Above the control console on an incubator's door, the front needs a trim piece that continues the console's shape up to the door's top edge and over it.

Measure from the door's front face, its top edge and its centreline. The console below is 190 mm wide and stands 8 mm proud; its upper edge is 135 mm below the top edge. The door's top is flat and runs 66 mm back. The skin is 1 mm steel with two 2.2 mm pilot holes, 79 mm either side of the centreline and 69 mm below the top edge. The screws are 2.9 × 6.5 mm with heads 5.5 mm across, driven from the front, and the heads must not stand out.

It carries no load beyond hands and cleaning cloths with 70% ethanol. We need 3,000 a year, in a colour that matches the console.

ABS, injection moulded and coloured through, matches a console without paint. The cap is a shallow shell with 2 mm walls (3.2 mm at the top), 190 mm wide and 8 mm deep, open toward the door. It starts 0.3 mm above the console, so the two never press on each other.

At the top a tongue runs 60 mm back over the door, 0.4 mm above the steel at its root and 0.9 mm at its end. It is 3.2 mm thick at the root and thins toward its end with 0.5° of draft.

The screws sit in two wells open to the front. Their floor is 2 mm thick, so a 6.5 mm screw has 4.5 mm left to grip the 1 mm skin, and the head is well below the surface. The wells are up to 6.6 mm wide for a 5.5 mm head, with walls of about 2 mm like the rest.

Shell, tongue and wells all lie along one direction, so the mould needs no slides. Inside the shell, the underside of the top wall falls 1° toward the front, from 0.4 mm above the door's top edge at the skin to 0.3 mm at the front wall. If it rose 1° instead, it would make an undercut of 0.1 mm over its 6 mm depth and hold the core.

The part in FreeCAD (millimetres):

```python
"""Console cap.

x = 0 is the door's centreline, y = 640 its front face and z = 900 its top edge; +y points out of the door.
"""

import math

import FreeCAD as App
import Part
from FreeCAD import Vector

H = 900
DOOR_Y = 576
SKIN_Y = 640
CONSOLE_W, CONSOLE_Z, CONSOLE_Y, WALL = 190, (556, 765), 648, 2
TOP_WALL = 3.2  # also the tongue's root
SIDES = (-1, 1)
FRONT = Vector(0, 1, 0)

CAP_SCREWS = [Vector(s * 79, SKIN_Y, 831) for s in SIDES]


def tapered(width, low, top, y, taper):
    """A block from the skin to y, its four sides drawn in by taper degrees."""
    inset = abs(y - SKIN_Y) * math.tan(math.radians(taper))
    rear, front = (inset, 0) if y < SKIN_Y else (0, inset)
    x = width / 2
    return Part.makeWedge(
        -x + rear, min(y, SKIN_Y), low + rear, low + front, -x + front,
        x - rear, max(y, SKIN_Y), top - rear, top - front, x - front,
    )


def make_shell(low, top):
    """The cap's shell, open toward the door."""
    outside = tapered(CONSOLE_W, low, top, CONSOLE_Y, 1)
    # The hollow narrows toward the front on all four sides, so that the core draws
    inside = tapered(CONSOLE_W - 2 * WALL, low + WALL, top - TOP_WALL, CONSOLE_Y - WALL, 1)
    return outside.cut(inside)


cap = make_shell(CONSOLE_Z[1] + 0.3, H + 3.6)

root = (CONSOLE_W, H + 2 - TOP_WALL / 2, H + 2 + TOP_WALL / 2)
cap = cap.fuse(tapered(*root, DOOR_Y + 4, 0.5))

for p in CAP_SCREWS:
    cap = cap.fuse(Part.makeCone(5, 5.3, CONSOLE_Y - SKIN_Y - 1, p, FRONT))
for p in CAP_SCREWS:
    cap = cap.cut(Part.makeCone(3.1, 3.3, CONSOLE_Y - SKIN_Y - WALL, p + FRONT * WALL, FRONT))
    cap = cap.cut(Part.makeCylinder(3.2 / 2, 8, p - FRONT * 4, FRONT))

result = cap.removeSplitter()
Part.show(result)
```
